Water on a crawler's deck must not run down beside the camera's cable collar into the battery bay. The collar is 18 mm in diameter, passes an 18.4 mm hole in the flat deck and stands 4 mm out below it, with a 0.5 mm chamfer at its end. Screw heads leave free space to a radius of 30 mm round the collar's axis. Nothing moves in use, but the collar is pushed in from above after this part is in place, and comes out for repairs. The yearly need is 50.

The gap to close is only 0.2 mm wide, but it lies round a collar that must slide in and out. A soft foam ring glued under the deck does this without a groove or a clamp.

The bore is 15.5 mm, so the 18 mm collar stretches it by 2.5 mm and the foam grips all round. The collar's chamfer does not open it by itself, as the collar's end is still 17 mm wide. During assembly, with the deck off the robot, the foam's edge is eased over that end by hand from below, so that the push does not peel the ring off. With an outside diameter of 28 mm, the glued land outside the deck hole is 4.8 mm wide, and the ring stays well inside the screw heads.

It is cut from 3 mm sheet. The collar stands out 4 mm, so its full diameter passes right through the foam. Laser cutting needs no die for 50 rings a year.

CAD program (CadQuery, mm):

```python
"""Collar seal. Glued under the deck; it hugs the camera's collar."""

import cadquery as cq

FOAM = 3
COLLAR_SEAL = (15.5, 28, FOAM)


def sleeve(bore, outside, high):
    return cq.Workplane("XY").circle(outside / 2).circle(bore / 2).extrude(high)


result = sleeve(*COLLAR_SEAL)
```
